On a guide robot's front, a thin body shell stands edge to edge on a bowl. When a child leans on the joint, neither edge may slip behind the other. This part sits inside and keeps them in line.

Coordinates: x from the middle, y backward from the robot's axis, z from the floor.
- Bowl: 3 mm plastic, top edge at z = 376.5. Its inner face lies at about y = -177 in the middle and -172 at x = ±80.
- Bowl fixing holes: 3.3 mm, at x = ±66, z = 369.
- Shell: 3 mm plastic, lower edge at z = 377.5. Its inner face lies at about y = -176 in the middle. It curves more flatly than the bowl and leans back as it rises.
- The shell is put on from the front, after this part is in place.
- The joint runs level to x = ±118.
- Indoor use; 20 a year.

Both neighbours curve in two directions, and differently, so the lip's front face has to follow two surfaces with a small step between them. Sintered PA12 gives that without a tool, which suits 20 pieces.

The lower part fills the bowl with only 0.05 mm of room, because it is fixed there. The upper part stands 0.3 mm behind the shell's inner face, so that the shell slides on from the front. It rises to z = 391, which puts 13.5 mm behind the shell's edge. Below, it reaches down to z = 361.

The lip is 160 mm long and stays within the level part of the joint. Its back is a plain flat at y = -166, which leaves about 10 mm of thickness in the middle. At the screws, at x = ±66, it is still about 8 mm. That gives the two 2.9 x 9.5 mm tapping screws from the bowl, which reach 6.5 mm past its wall, their full grip in 2.3 mm pilot holes.

Screwed to the bowl alone, the lip would hold one way only. A push on the shell lands on it, but a push on the bowl carries the lip inward too, away from the shell, and once the bowl gives about 4 mm its edge would be behind the shell's. So the upper part has two more 2.3 mm pilot holes, at x = ±66, z = 384, where two more of the same screws tie the edges together. They go in from the front once the shell is on. Past its 3 mm wall and the 0.3 mm gap they reach 6.2 mm into the lip, which is about 8 mm thick there too. The shell's designer is asked for two 3.3 mm holes to match, square to the shell's face.

The model, in CadQuery:

```python
"""Front lip."""

import math
import cadquery as cq

HEM_ROWS = ((225, 150, -118, 135, 2.5, 3), (227, 166, -130, 149, 2.5, 3), (242, 196, -151, 172, 2.5, 3.2), (267, 217, -166, 186, 2.5, 3.4),
            (300, 229, -175, 193, 2.5, 3.5), (335, 232, -178, 196, 2.5, 3.5), (400, 236, -181, 199, 2.6, 3.5))
BODY_ROWS = ((315, 236, -182, 199, 2.5, 3.5), (335, 235, -181, 198, 2.5, 3.5), (355, 227, -181, 196, 2.8, 3.6), (380, 204, -179, 192, 3.5, 3.8),
             (411, 185, -173, 186, 4.5, 4), (450, 178, -165, 179, 5.2, 4), (500, 174, -154, 171, 5.8, 4), (620, 165, -131, 152, 7, 4),
             (750, 155, -109, 130, 8.5, 4), (840, 148, -96, 112, 9, 3.6), (873, 141, -91, 96, 9, 3.2), (894, 125, -88, 78, 8, 2.8),
             (905, 96, -84, 55, 7, 2.4), (910, 54, -66, 35, 4, 2.1), (911.5, 18, -18, 16, 2, 2))
SHELL_WALL = 3  # what forming leaves of 5 mm sheet
BODY_DRAFT, CROWN_Z, SEAM = 3, (840, 900), 0.5  # each body shell leans in from the side seam and stops short of it
HEM_Z = 335
HEM_RISE = 42
LINER = (SHELL_WALL + 0.3, SHELL_WALL + 3.3)  # how deep under the body's skin the lip's upper part lies; only the first figure is used here
LIP_HALF, LIP_REACH, LIP_SCREW = 80, 14, (16, 369)  # the hem's lips; turn from the middle and height of the two screws under the hem line
TIE_SCREW = (18.3, 384)  # the same for the two screws above it, which tie the shell to the lip
PILOT = {2.2: 1.7, 2.9: 2.3}


def blend(rows, count):
    """Rows at even steps, on curves that pass through the given ones and never overshoot them."""
    steps = [math.hypot(b[0] - a[0], max(abs(v - u) for u, v in zip(a[1:5], b[1:5]))) for a, b in zip(rows, rows[1:])]
    rates = [[(v - u) / h for u, v in zip(a, b)] for a, b, h in zip(rows, rows[1:], steps)]
    slopes = [rates[0], *([2 * p * q / (p + q) if p * q > 0 else 0 for p, q in zip(a, b)] for a, b in zip(rates, rates[1:])), rates[-1]]
    out = []
    for i in range(count):
        s, k = i * sum(steps) / (count - 1), 0
        while k < len(steps) - 1 and s > steps[k]:
            s, k = s - steps[k], k + 1
        t, h = s / steps[k], steps[k]
        out.append([(1 + 2 * t) * (1 - t) ** 2 * a + t * (1 - t) ** 2 * h * p + t * t * (3 - 2 * t) * b + t * t * (t - 1) * h * q
                    for a, b, p, q in zip(rows[k], rows[k + 1], slopes[k], slopes[k + 1])])
    return out


def rim(row, turn, draft=0.0):
    """The point of a row's outline at a turn (degrees from the back). Both halves lean in from y = 0 by the draft, and over the crown they fall away."""
    z, left, right, front, back, n_front, n_back = row
    u, v = -math.sin(math.radians(turn)), math.cos(math.radians(turn))
    n, depth = (n_back, back) if v > 0 else (n_front, -front)
    reach = (abs(u) ** n + abs(v) ** n) ** (-1 / n)
    y = depth * v * reach
    lean, crown = abs(y) * math.tan(math.radians(draft)), min(max((z - CROWN_Z[0]) / (CROWN_Z[1] - CROWN_Z[0]), 0), 1)
    return cq.Vector((left + right) / 2 + ((right - left) / 2 - lean) * u * reach, y, z - 0.7 * lean * crown)


def hull(rows, inset=0.0, draft=0.0, count=16, around=32):
    """A smooth solid through rows (z, left, right, front, back, fullness in front, fullness behind); 2 is an ellipse, 8 nearly square.
    With inset: the surface that lies so far inside it."""
    grid = [[rim(row, 360 * j / around, draft) for j in range(around)] for row in blend(rows, count)]
    wires = []
    for i, ring in enumerate(grid):
        below, above = grid[max(i - 1, 0)], grid[min(i + 1, count - 1)]
        points = [p - (ring[(j + 1) % around] - ring[j - 1]).cross(above[j] - below[j]).normalized() * inset for j, p in enumerate(ring)]
        if i in (0, count - 1):
            level = min(q.z for q in ring) + (inset if i == 0 else -inset)
            points = [cq.Vector(p.x, p.y, level) for p in points]
        wires.append(cq.Wire.assembleEdges([cq.Edge.makeSpline(points, periodic=True, parameters=list(range(around + 1)))]))
    return cq.Solid.makeLoft(wires)


def row_at(rows, z):
    fine = blend(both_sides(rows), 400)
    a, b = next((a, b) for a, b in zip(fine, fine[1:]) if b[0] > z)
    return [u + (v - u) * (z - a[0]) / (b[0] - a[0]) for u, v in zip(a, b)]


def on_skin(rows, z, turn):
    """A place on a skin, at a height and a turn from the back: z points out of it, and x runs level."""
    low, here, high = (row_at(rows, z + rise) for rise in (-2, 0, 2))
    along = rim(here, turn + 1) - rim(here, turn - 1)
    return cq.Plane(origin=rim(here, turn), xDir=along, normal=along.cross(rim(high, turn) - rim(low, turn)))


def both_sides(rows):
    """Rows of a body that is the same to left and right."""
    return tuple((z, -half, half, *rest) for z, half, *rest in rows)


def hem_skin(inset=0):
    return hull(both_sides(HEM_ROWS), inset, count=20)


def body_skin(inset=0):
    return hull(both_sides(BODY_ROWS), inset, BODY_DRAFT, 40, 48)


def block(xs, ys, zs):
    return cq.Workplane("XY", origin=(xs[0], ys[0], zs[0])).box(xs[1] - xs[0], ys[1] - ys[0], zs[1] - zs[0], centered=False)


LIP_SCREWS = [on_skin(HEM_ROWS, LIP_SCREW[1], 180 + s * LIP_SCREW[0]) for s in (-1, 1)]
TIE_SCREWS = [on_skin(BODY_ROWS, TIE_SCREW[1], 180 + s * TIE_SCREW[0]) for s in (-1, 1)]


def hem_lip(xs, ys, z):
    """Fixed inside the bowl's rim, it stands up behind the body shell's lower edge and keeps the two in line"""
    upper = block(xs, ys, (z - SEAM, z + LIP_REACH)).intersect(cq.Workplane(obj=body_skin(LINER[0])))
    lower = block(xs, ys, (z - LIP_REACH - 2, z - SEAM)).intersect(cq.Workplane(obj=hem_skin(SHELL_WALL + 0.05)))
    return lower.union(upper)


lip = hem_lip((-LIP_HALF, LIP_HALF), (-200, -166), HEM_Z + HEM_RISE)
for place in LIP_SCREWS + TIE_SCREWS:
    lip = lip.cut(cq.Workplane(place).circle(PILOT[2.9] / 2).extrude(-15))

result = lip
```
